This rib stands near the tip of a small aircraft's wing. It keeps the aerofoil's shape, ties a tip spar to the skins and, in the starboard wing only, carries a 160 g landing lamp. One part should serve both wings, which makes 40 a year.

Positions are forward from the trailing edge and from the chord plane. The rib fits between a hinge spar's front face at 156 mm and the inside of the leading edge at 690 mm. Skins are bonded above and below; inside them there is, up and down, 16/16 mm at 156, 28/26 at 300, 34/27 at 400 and 38/22 at 545. These sizes hold at the rib's outboard face; toward the root the leading edge lies 0.77 mm further forward for each millimetre of span.

A 9 mm thick tip spar crosses at 300 mm. It is slotted from above, 14 mm deep, to interlock with you. A 30 mm cable passage belongs at 400 mm, 8 mm up. The lamp takes two M5 screws at 545 and 570 mm, 4 mm up. The launch gives 8 g.

The lamp weighs 160 g, so even at 8 g it pulls with only 13 N. Stiff skin edges and low weight decide the rib instead.

It is laser-cut from 9 mm 6061-T6, and the plate's own edge is the bonding face for the skins. No flange has to be formed to the aerofoil. The outline leaves a 0.12 mm glue line at the outboard face. The edge is cut square and the wing tapers, so at the inboard face the gap grows to about 0.6 mm at the lamp and 7 mm at the leading edge. The epoxy must be thickened to fill this wedge.

The tip spar's slot is 9.4 mm wide and opens downward. It ends about 14 mm below the rib's upper edge, where the spar's own slot takes over. Both pieces keep part of their depth and locate each other for bonding.

Solid stretches remain at the spar, round the 30 mm cable hole and at the lamp, where two 5.5 mm holes are drilled in a jig. Between them the plate is a lattice with 4 mm diagonals and 4.5 mm caps.

The port rib keeps its two unused lamp holes. They cost a little drilling and save a second part number.

CAD program (CadQuery, mm):

```python
"""Lamp rib: number 7 of the wing's ribs."""

import math
import cadquery as cq

BOND = 0.12  # glue line between a skin and its frame
ROUTED_R = 3.5  # inside corners of the lattice
SKIN = 0.8
EDGE = 1  # half thickness of a trailing edge
WING_TOP = ((0.25, 0.025), (0.5, 0.05), (0.7, 0.052), (0.9, 0.078), (1, 0.036), (1, 0))
WING_BOTTOM = ((0.25, 0.025), (0.48, 0.048), (0.65, 0.042), (0.93, 0.029), (1, 0.018), (1, 0))
TIP_X = 1950
WING = ((145, 0, 1935), (TIP_X, 0, 545), WING_TOP, WING_BOTTOM)
RIB_T, HINGE_SPAR_T = 9, 9
ELEVON_CHORD = 130
HINGE_REACH = 17
RIB_BRIDGE, TIP_CONDUIT_Y = 14, 400
TIP_SPAR_Y, TIP_SPAR_T = 300, 9
RIB_CAP, RIB_BAR = 4.5, 4


def smooth(points):
    return cq.Edge.makeSpline([cq.Vector(*point) for point in points], parameters=list(range(len(points))))


def bezier(points, t):
    while len(points) > 1:
        points = [(a[0] + (b[0] - a[0]) * t, a[1] + (b[1] - a[1]) * t) for a, b in zip(points, points[1:])]
    return points[0]


def foil(plan, x, side, wall=0, count=20):
    """One side of the aerofoil at span x, from trailing to leading edge, as (y, z); wall takes it inward, square to the skin."""
    (x0, trail0, lead0), (x1, trail1, lead1) = plan[:2]
    curve, share = plan[2 if side > 0 else 3], (x - x0) / (x1 - x0)
    trail, lead = trail0 + (trail1 - trail0) * share, lead0 + (lead1 - lead0) * share
    chord, sweep, taper = lead - trail, (trail1 - trail0) / (x1 - x0), (lead1 - trail1 - lead0 + trail0) / (x1 - x0)
    poles = [(trail + u * chord, h * chord + EDGE * (h > 0)) for u, h in curve]
    points = []
    for k in range(-1, count + 1):
        t = max(k, 0) / count
        y, z = bezier(poles, t) if k >= 0 else (trail, EDGE)
        run = (cq.Vector(*bezier(poles[1:], t)) - cq.Vector(*bezier(poles[:-1], t))).normalized()
        drift = -run.y * (sweep + (y - trail) / chord * taper) + run.x * (z - EDGE) / chord * taper
        inset = wall * math.hypot(1, drift)
        points.append((y + inset * run.y, side * (z - inset * run.x)))
    return points


def height(plan, x, y, side, wall=0):
    points = foil(plan, x, side, wall, 120)
    k = min(max(sum(p[0] <= y for p in points), 1), len(points) - 1)
    (y0, z0), (y1, z1) = points[k - 1:k + 1]
    return z0 + (z1 - z0) * (min(y, y1) - y0) / (y1 - y0)


def foil_outline(top, bottom, start):
    """The closed outline through two sides of an aerofoil, cut off at y = start."""
    edges, heels = [], []
    for points in (top, bottom):
        (y0, z0), (y1, z1) = points[:2]
        heels.append(cq.Vector(start, z0 + (z1 - z0) * (start - y0) / (y1 - y0)))
        edges += [cq.Edge.makeLine(heels[-1], cq.Vector(y1, z1)), smooth(points[1:])]
    return cq.Wire.assembleEdges([*edges, cq.Edge.makeLine(*heels)])


def grown(limits, by):
    return limits[0] - by, limits[1] + by


def lattice(rib, nodes, bar):
    """Cuts a triangular bay between each three nodes of a zigzag, and leaves bars along its lines."""
    for triangle in zip(nodes, nodes[1:], nodes[2:]):
        a, b, c = [cq.Vector(*node) for node in triangle]
        sides = [(b - c).Length, (c - a).Length, (a - b).Length]
        centre = (a * sides[0] + b * sides[1] + c * sides[2]) * (1 / sum(sides))
        radius = (b - a).cross(c - a).Length / sum(sides)
        if radius > bar / 2 + ROUTED_R + 1:
            bay = [centre + (p - centre) * (1 - bar / 2 / radius) for p in (a, b, c)]
            rib = rib.cut(
                cq.Workplane("XY")
                .polyline([(p.x, p.y) for p in bay])
                .close()
                .extrude(RIB_T)
                .edges("|Z")
                .fillet(ROUTED_R)
            )
    return rib


RIB_START = ELEVON_CHORD + HINGE_REACH + HINGE_SPAR_T
LAMP_SCREWS = [(y, 4) for y in (545, 570)]


def truss(rib, limits, solid, depth_at):
    """Cuts a rib between its limits to a lattice, but for the solid stretches; depth_at gives its upper or lower edge at a station."""
    start = limits[0]
    for end, resume in sorted([*solid, (limits[1], limits[1])]):
        end = min(end, limits[1])
        if end - start > 20:
            middle = (start + end) / 2
            count = max(1, round((end - start) / max(depth_at(middle, 1) - depth_at(middle, -1), 50)))
            stations = [start, *(start + (end - start) * k / count for k in range(count + 1)), end]
            nodes = [(s, depth_at(s, (-1) ** k) - (-1) ** k * (RIB_CAP - RIB_BAR / 2)) for k, s in enumerate(stations)]
            rib = lattice(rib, nodes, RIB_BAR)
        start = max(start, resume)
    return rib


def tip_spar_height(x, side):
    return side * min(side * height(WING, x, y, side, SKIN + BOND) for y in grown((TIP_SPAR_Y, TIP_SPAR_Y), TIP_SPAR_T / 2))


x = 1756
outboard = x + RIB_T / 2


def depth_at(y, side):
    return height(WING, outboard, y, side, SKIN + BOND)


outline = foil_outline(foil(WING, outboard, 1, SKIN + BOND), foil(WING, outboard, -1, SKIN + BOND), RIB_START)
rib = cq.Workplane("XY").add(outline).toPending().extrude(RIB_T)

slot_top = tip_spar_height(x, 1) - RIB_BRIDGE + 0.1
rib = rib.cut(
    cq.Workplane("XY")
    .moveTo(TIP_SPAR_Y, (slot_top - 200) / 2)
    .rect(TIP_SPAR_T + 2 * 0.2, slot_top + 200)
    .extrude(RIB_T)
)

rib = rib.cut(cq.Workplane("XY").moveTo(TIP_CONDUIT_Y, 8).circle(30 / 2).extrude(RIB_T))
rib = rib.cut(cq.Workplane("XY").pushPoints(LAMP_SCREWS).circle(5.5 / 2).extrude(RIB_T))

solid = [
    grown((TIP_CONDUIT_Y, TIP_CONDUIT_Y), 18),
    grown((TIP_SPAR_Y, TIP_SPAR_Y), TIP_SPAR_T),
    grown([y for y, _ in LAMP_SCREWS], 10),
]
rib = truss(rib, (RIB_START + 4, foil(WING, outboard, 1)[-1][0] - 30), solid, depth_at)

result = rib.translate((0, 0, -RIB_T / 2))
```
